Each leg of a split-core current transformer carries 250 turns of flat enamelled wire, 1.75 x 1.0 mm over the enamel, and we need the former they are wound on. A fixed core leg of 15 x 20 mm fills it from the foot up to 103.5 mm. Above that, a removable leg of the same section drops in from the top each time the transformer is closed, and may arrive a little off line. The housing gives a room 28 mm wide, 33.2 deep and 120 high, and 0.4 mm of tape goes over the finished coil. Both wire ends must leave at the foot, on a 28 mm wide side. The winding may reach 125 C and has to stay insulated from the core. Quantity: 40,000 a year.

PBT-GF30 V0 stays stiff at 125 C and insulates the wire from the core. At this quantity it is injection moulded, with a core drawn from each end of the bore.

That draft is useful: the bore is 15.4 x 20.4 mm at mid-length and opens to about 16.4 x 21.4 at the ends, so the upper leg finds its way in. The tube wall goes from 1.35 mm at the middle to 0.8 at the ends on its thinner sides.

Flanges of 26.7 x 31.9 mm give 4.3 mm of winding depth. Four layers of wire take 4.0 mm, and 63 turns a layer take about 112 of the 116.7 mm between flanges. An even number of layers brings both ends back to the foot, where a notch 11 mm wide and as deep as the winding lets them out. The tube's corners are rounded to 1.6 mm for the wire. Length is 119.7 mm, 0.3 under the room.

The model, in CadQuery:

```python
"""Bobbin, lying along Y: its foot is at the -Y end and the origin at mid-length."""

import cadquery as cq

WALL = 2
WINDOW_H = 122
DRAFT, PLAY = 0.5, 0.2
SIDES = (-1, 1)
CORE_T = 15
CORE_D = 20
TUBE_W, TUBE_D, TUBE_R, BORE_R = 18.1, 23.3, 1.6, 0.4
FLANGE_T, NOTCH_W, END_PLAY = 1.5, 11, 0.3
BUILD = 4.3
FLANGE_W, FLANGE_D = TUBE_W + 2 * BUILD, TUBE_D + 2 * BUILD
BOBBIN_L = WINDOW_H - WALL - END_PLAY


def bobbin_bore(length):
    """Fits the core in the middle and opens toward both ends."""
    profile = cq.Sketch().rect(CORE_D + 2 * PLAY, CORE_T + 2 * PLAY).vertices().fillet(BORE_R)
    return cq.Workplane("XZ").placeSketch(profile).extrude(length / 2, both=True, taper=-DRAFT)


def bobbin_notch(length):
    """The way out for the winding's ends, through the lower flange."""
    profile = cq.Sketch().rect(2 * BUILD, NOTCH_W).vertices().fillet(BORE_R)
    return (
        cq.Workplane("XZ", origin=(-FLANGE_D / 2, -(BOBBIN_L / 2 - FLANGE_T), 0))
        .placeSketch(profile)
        .extrude(length, taper=-DRAFT)
    )


flanges = (
    cq.Workplane("XY")
    .pushPoints([(0, s * (BOBBIN_L - FLANGE_T) / 2) for s in SIDES])
    .rect(FLANGE_D, FLANGE_T)
    .extrude(FLANGE_W / 2, taper=DRAFT)
    .faces(">Z")
    .edges("|Y")
    .fillet(TUBE_R + BUILD)
)
half = (
    cq.Workplane("XY")
    .rect(TUBE_D, BOBBIN_L - FLANGE_T)
    .extrude(TUBE_W / 2, taper=DRAFT)
    .faces(">Z")
    .edges("|Y")
    .fillet(TUBE_R)
    .union(flanges)
)

result = (
    half.union(half.mirror("XY"))
    .cut(bobbin_bore(BOBBIN_L))
    .cut(bobbin_notch(FLANGE_T))
)
```
